- Sets and holds the play of two taper roller bearings on a rotating hollow shaft in a shelf lift.
- Shaft: M50 x 1.5 outside thread that ends 2 below the bearing's face, axis upright.
- Above: the lower bearing's inner ring, 50 bore and 64 across its face. The ring bears on it squarely.
- Below: a gear, 12 from the bearing's face, fitted after the ring has been set.
- Around: an oil seal for a 65 mm shaft in an 80 mm housing. Its lip runs on this ring, 3.5 below the bearing's face, and it too is fitted later, from below.
- Load: bearing preload only; the lift's thrust goes into the other bearing.
- Speed 240 rpm, in grease.
- 2,000 a year.

The ring is a nut and a seal track in one, so its bore is M50 x 1.5 and its outside 65 mm. A separate sleeve for the seal would need room that the 12 mm above the gear does not give.

I turn it from C45. Thread, outside and one face are cut in one chucking, so the seal's track runs true to the thread. Turning leaves a fine spiral that can carry grease past the lip, so the track is then plunge-ground to Ra 0.2 to 0.8 µm, with the ring on a threaded arbor.

It is 11 mm high, which leaves 1 mm to the gear and six turns of engaged thread for a load that is only preload. The 65 mm outside also covers the bearing ring's 64 mm face.

A hexagon or slots in the rim would damage the seal's lip as it slides on from below. The ring is therefore turned by a face spanner in four holes, 3.5 mm across and 5 mm deep, in the lower face. They lie on a 56 mm circle, midway between the thread and the lower chamfer, with over 1 mm of wall on either side. The face is open when the play is set, because gear and seal come later. Thread locker holds the setting.

The lower edge leads the seal on. A plain chamfer of 0.5 by 0.5 mm would start at 64 mm across, but a free lip is 1 to 2 mm smaller than its 65 mm shaft, so it could catch or fold there. This chamfer is therefore 1.5 mm deep and 3 mm high. It starts at 62 mm across, 1 mm under the smallest free lip, and ends over 4 mm below the place where the lip runs. Its edges are rounded, and polished after the track is ground.

CAD program (CadQuery, mm):

```python
"""Locking ring. z = 0 is its lower face; the bearing's face is at z = 11."""

import cadquery as cq

LOW_BEARING = (50, 80, 20, 15.5)
LOCK_D = 65
LOCK_H = 11
SPANNER_HOLE = (3.5, 5)
LEAD_IN = (1.5, 3)  # depth and height of the lower chamfer, over which the seal's lip slides on

LOCK_OUTSIDE = [(LOCK_D / 2 - LEAD_IN[0], 0), (LOCK_D / 2, LEAD_IN[1]), (LOCK_D / 2, LOCK_H - 1), (LOCK_D / 2 - 0.5, LOCK_H)]

ring = (
    cq.Workplane("XZ")
    .polyline([(LOW_BEARING[0] / 2, 0), *LOCK_OUTSIDE, (LOW_BEARING[0] / 2, LOCK_H)])
    .close()
    .revolve(360, (0, 0, 0), (0, 1, 0))
)
ring = ring.edges("%CIRCLE").edges(cq.selectors.RadiusNthSelector(-1)).edges("<Z").fillet(1)
ring = ring.faces("<Z").edges(cq.selectors.RadiusNthSelector(-1)).fillet(0.3)

spanner_holes = (
    cq.Workplane("XY")
    .polarArray(28, 0, 360, 4)
    .circle(SPANNER_HOLE[0] / 2)
    .extrude(SPANNER_HOLE[1])
)

result = ring.cut(spanner_holes)  # for a face spanner
```
